Under the five rinse baths of a slide stainer, a basin must catch up to 4 l/min of overflow, water with traces of stain and alcohol, and lead it to a drain by gravity. Taking the left end plate's inner face, the baths' centreline and the top of the deck below as datum, the two end plates that close the basin stand 567 mm apart and 51 mm high; the baths' undersides, 105 mm from front to back, are 52 mm up; a water pipe 38 mm wide runs the full length on the centreline with its underside at 23 mm; the 28 mm drain collar stands 197 mm along and 41 mm to the rear, its top at 5.6 mm; and a 9.5 mm feed pipe at 293 mm along, 32.6 mm up, and an M8 level sensor at 391 mm along, 31 mm up, enter from the rear. There is room from 61 mm in front of the centreline to 64 mm behind it, and 200 are made a year.

At 200 a year a folded sheet needs no tool of its own, and stainless steel stands the stained water. The basin is one piece of 1.52 mm sheet with three parallel bends, so the only long seams are the welds to the end plates.

The floor falls 7 mm over the front 73 mm, then runs level as a gutter along the rear, where the drain is. The collar's top is flush with the gutter's floor, so no rim holds water back. Below the water pipe at least 14 mm stays open for the flow to the rear.

Inside, the basin is 117 mm from front to back, wider than the 105 mm baths, so water running down them lands in it. The brim is level with the end plates, 1 mm below the baths and 20 mm above the level sensor's axis, which leaves some reserve when the drain backs up.

The holes for collar and feed pipe are 0.2 mm over size, a close gap for welding.

The model, in OpenSCAD:

```openscad
// Basin, drawn in its place in the stainer: x runs to the right, y to the rear and z up, from the cabinet's front left corner on the bench.
// The left end plate's inner face is at x = 298, the baths' centreline at y = 444 and the top of the deck at z = 60.91.

$fn = 96;

T = 1.52;
BACK = 510;
PITCH_Y = 120;
ROWS = [for (j = [0:3]) 84 + PITCH_Y * j];
SHELF = 113;
BASIN_X = [298, 865];
GUTTER = 65;
MAIN_TOP = 103;
MAIN_H = 19.05;
DRAIN = [495, 485];
FEED = [591, MAIN_TOP - MAIN_H / 2];
LEVEL = [689, 92];
FEED_D = 9.525;

y0 = ROWS[3] - 57;
y1 = BACK - 3;
rim = SHELF - 1;
over = 10;  // profile runs past the rim, then is trimmed square
eps = 0.01;

module outline() {
    polygon([
        [y0, rim + over],
        [y0, GUTTER + 7],
        [460, GUTTER],
        [y1, GUTTER],
        [y1, rim + over]
    ]);
}

// Folded sheet inside the outline. Inside radii are one thickness.
module section() {
    difference() {
        offset(r = 2 * T) offset(delta = -2 * T) outline();
        offset(r = T) offset(delta = -2 * T) outline();
        translate([y0 - 1, rim]) square([y1 - y0 + 2, over + 1]);
    }
}

module rod(d) {
    translate([0, 0, -eps]) cylinder(d = d, h = T + 2 * eps);
}

difference() {
    translate([BASIN_X[0], 0, 0])
        rotate([90, 0, 90])
            linear_extrude(BASIN_X[1] - BASIN_X[0]) section();

    translate([DRAIN[0], DRAIN[1], GUTTER]) rod(28.2);

    for (hole = [[FEED, FEED_D + 0.2], [LEVEL, 8.4]])
        translate([hole[0][0], y1, hole[0][1]])
            rotate([90, 0, 0]) rod(hole[1]);
}
```
